A breaker's two solenoids each push the same trip lever through a thin rod fixed in the armature, so 200,000 rods are needed a year. From the armature's front face at rest, the rod passes a return spring of 1.8 mm inside diameter, then a 1.6 mm hole in the steel yoke from 7.05 to 8.05 mm ahead, and meets the lever 9.8 to 10.3 mm ahead, depending on play; it must not touch the lever at rest, and must push it at least 0.5 mm within the armature's 2.2 mm stroke. The armature offers a blind bore 1.6 mm in diameter and 2.5 mm deep, and pulls with up to about 16 N when a 3,000 A fault saturates it (1.7 T over 13.9 mm²).

The rod runs through the middle of the magnetic circuit. In steel it would lead flux past the working gap and weaken the pull, so it is moulded in glass-filled PBT, which is non-magnetic and stiff.

It reaches 9.4 mm ahead of the armature. That leaves at least 9.8 - 9.4 = 0.4 mm to the lever at rest and, after 2.2 mm of stroke, pushes it at least 9.4 + 2.2 - 10.3 = 1.3 mm, against the 0.5 mm required.

The shaft tapers by 0.5 degrees a side from 1.45 mm to about 1.29 mm, so it leaves the mould without a slide. It clears the spring by 0.17 mm and the yoke's hole by about 0.1 mm all round. At the thin end, 16 N / 1.3 mm² = 12 MPa, which is low for this plastic.

The rear plug is 1.66 mm in diameter and 2.5 mm long: a 0.06 mm press fit that fills the armature's bore.

The part in FreeCAD (millimetres):

```python
"""Striker."""

import math

import FreeCAD as App
import Part
from FreeCAD import Vector

DRAFT = 0.5
STRIP_T = 1
CORE_L = 4.8
ARMATURE_BORE = (1.6, 2.5)
STROKE = 2.2
STRIKER_D = 1.4
STRIKER_OUT = 1.35
BOBBIN_AT = STRIP_T + 0.05
PLUNGER_AT = BOBBIN_AT + CORE_L + STROKE

post_l = PLUNGER_AT + STRIKER_OUT
post_r = (STRIKER_D + 0.05) / 2
tip_r = post_r - post_l * math.tan(math.radians(DRAFT))

post = Part.makeCone(post_r, tip_r, post_l, Vector(0, 0, 0), Vector(0, 0, -1))
rod = Part.makeCylinder((ARMATURE_BORE[0] + 0.06) / 2, ARMATURE_BORE[1])
striker = post.fuse(rod).removeSplitter()

result = striker
Part.show(result)
```
